A welding gantry of about 4,000 kg rolls on two floor rails, and this is its running wheel.

- Runs on a steel rail whose head is 70 mm wide with 3 mm chamfers, so 64 mm is flat.
- The axle's centre lies 80 mm above the rail.
- Turns on two sealed spherical roller bearings, 50 × 90 × 28 mm. They stand between axle shoulders 70 mm apart, with a 14 mm spacer between their inner rings. The axle stands still.
- Separate rollers on the sides of the rail head do the steering.
- Load: 10 kN running; about 30 kN for a moment in a hard stop, when two wheels take the whole weight and hooks under the rail hold the other two down.
- Passes through a window of 78 × 174 mm in a plate just above the rail.
- Indoors, with grinding dust and weld spatter on the rail.
- 100 a year.

The axle height fixes the diameter at 160 mm, and the wheel is as wide as its bearings and spacer together, 70 mm. As other rollers steer, the tread is a plain cylinder without flanges, with 2 mm chamfers.

Contact decides the material. At 30 kN on 64 mm of rail, 0.418 × √(30,000 × 210,000 / (64 × 80)) gives about 460 MPa, and grit gets rolled in as well. I turn it from 42CrMo4 and harden the tread, then grind it together with the bearing seats so that they run true.

Each bearing sits in a seat 28 mm deep, against a rib 14 mm wide with an 80 mm bore. The rib holds the outer rings apart by the same distance as the spacer does the inner ones. The load turns relative to the outer rings, so a loose fit would let them creep: the seats are 89.96 mm, a P7 press fit, with a 1 mm lead-in.

CAD program (OpenSCAD, mm):

```openscad
// Wheel.

$fn = 192;

wheel_d = 160;
wheel_wide = 70;
wheel_bearing = [50, 90, 28];  // BS2-2210-2RS
wheel_rib = wheel_wide / 2 - wheel_bearing[2];
wheel_outside = [[wheel_d - 4, wheel_wide / 2], [wheel_d, wheel_wide / 2 - 2]];
wheel_seat = wheel_bearing[1] - 0.04;  // P7: the outer rings turn under the load
wheel_inside = [
    [wheel_bearing[1] - 10, wheel_rib],
    [wheel_seat, wheel_rib],
    [wheel_seat, wheel_wide / 2 - 1],
    [wheel_seat + 2, wheel_wide / 2]
];

// A profile of [diameter, z], revolved about z.
module turned(profile) {
    rotate_extrude()
        polygon([for (p = profile) [p[0] / 2, p[1]]]);
}

module wheel() {
    half = concat(wheel_inside, wheel_outside);
    turned(concat(half, [for (i = [len(half) - 1 : -1 : 0]) [half[i][0], -half[i][1]]]));
}

wheel();
```
